Under a vacuum pump's lower spindle bearing goes a cap that carries the bearing and holds the oil feed cup true to the shaft.

Measure from the underside of the bearing seat. The seat, 62 mm across, has a 32.2 mm bore and six 4.5 mm holes on 52 mm, three for M4 screws and three for oil. The bearing's outer ring, 32 mm across, starts at +3 mm. Under it a 29 x 1.5 mm rubber ring needs a 1.2 mm gap.

The feed cup has an M28 x 1 thread, 6.5 mm long, and its shoulder stops at −5 mm. Its nozzle stands 0.35 mm from a lip spinning at 24,000 rpm. A 19 mm nut turns in the middle.

The load is 110 N: a 70 N spring and 4 kg of rotor. Around it is oil mist in a 66 mm sump. Plan for 300 a year.

The cup's nozzle has 0.35 mm to the spinning lip, so the cap must centre the cup as well as close the seat. A ring with a short spigot above and a rim below can do both. The spigot is 32.12 mm in a 32.2 mm bore, so it can be off by only 0.04 mm, and the M28 x 1 thread runs through the same ring.

But the thread has play of its own: at the usual 6H/6g it alone would let the cup sit up to 0.16 mm further off. With the 0.1 mm that the bearing can shift in its bore, 0.3 mm of the 0.35 mm would be gone, and the last 0.05 mm is too little for the shaft's tilt and the play in the nut's thread. The nozzle could then touch the lip. So a rim under the flange, 1.5 mm deep and bored 32.05 mm, takes the cup's 32 mm outside; the cup is then at most 0.07 mm off. With the bearing's 0.1 mm and up to 0.08 mm of tilt at the lip, that leaves 0.1 mm, but the nut's thread can put the lip 0.15 mm off. So the nut must also be trued on the shaft, to a reading of 0.1 mm on a dial gauge at its lip, once the cap holds the bearing and before the cup goes in. The lip is then at most 0.05 mm off, and the nozzle stays 0.05 mm clear.

For these sums the spigot is turned no smaller than 32.12 mm and the rim bored no wider than 32.05 mm. The cup's designer is asked to keep its outside between 32 and 32.02 mm at the top, with a 0.3 mm chamfer on the edge to clear the rim's inner corner.

The spigot rises 1.8 mm and stops 1.2 mm below the bearing. That squeezes the 1.5 mm rubber by 20%, and the flange meeting the seat sets it, whatever the screws' torque. Its end face, from 28 to 31.5 mm in diameter, backs the rubber ring.

Only 2 mm of metal stands behind the thread there. The cap is therefore steel: 303 stainless, which turns and threads cleanly and does not rust. 110 N is little for a 5 mm flange on three M4 screws. Three more 4.5 mm holes let the oil drain on into the sump.

CAD program (build123d, mm):

```python
"""Bearing cap. z = 0 is its flange's underside, 5 mm below the underside of the bearing seat."""

from build123d import *

SLIP = 0.08
CLEAR = {3: 3.4, 4: 4.5, 5: 5.5, 6: 6.6, 8: 9}
LEG_H = 70
LOW_BEARING_D = 32
SEAT_PLAY = 0.2
THRUST_GAP = 1.2
SEAT_D = 62
SEAT_T = 9
SEAT_PCD = 52
Z_LOW_BEARING = 64
CAP_T, CAP_SCREW, Z_SEAT = 5, 4, LEG_H - SEAT_T
CUP_THREAD = 28
RIM_BORE, RIM_D, RIM_H = 32.05, 38, 1.5  # takes the cup's 32 mm outside, and ends 0.5 mm above the cup's windows
Z_CAP = Z_SEAT - CAP_T
SEAT_AT, DRAIN_AT = PolarLocations(SEAT_PCD / 2, 3).locations, PolarLocations(SEAT_PCD / 2, 3, 60).locations
DOWN = (Align.CENTER, Align.CENTER, Align.MAX)


def half_section(*corners):
    """A sketch to revolve, from (diameter, height) corners."""
    with BuildSketch(Plane.XZ) as sketch:
        with BuildLine():
            Polyline([(d / 2, z) for d, z in corners], close=True)
        make_face()
    return sketch.sketch


def ring(bore, d, z, height, mode=Mode.ADD):
    revolve(half_section((bore, z), (d, z), (d, z + height), (bore, z + height)), Axis.Z, mode=mode)


def rims(piece, *circles):
    """The round edges at these (diameter, height)."""
    return [edge for edge in piece.edges().filter_by(GeomType.CIRCLE) for d, z in circles
            if abs(edge.radius - d / 2) < 0.005 and (edge.arc_center - Vector(0, 0, z)).length < 0.005]


def drilled(places, d, depth, face):
    with Locations([face * place for place in places]):
        Cylinder(d / 2, depth, align=DOWN, mode=Mode.SUBTRACT)


def above(z):
    return Pos(0, 0, z)


spigot, top = LOW_BEARING_D + SEAT_PLAY - SLIP, Z_LOW_BEARING - THRUST_GAP - Z_CAP
with BuildPart() as cap:
    ring(CUP_THREAD, SEAT_D, 0, CAP_T)
    ring(CUP_THREAD, spigot, 0, top)
    ring(RIM_BORE, RIM_D, -RIM_H, RIM_H)  # centres the cup, as the thread has too much play
    chamfer(rims(cap, (spigot, top), (SEAT_D, 0), (RIM_BORE, -RIM_H)), 0.3)
    drilled(SEAT_AT + DRAIN_AT, CLEAR[CAP_SCREW], CAP_T, above(CAP_T))

result = cap.part
```
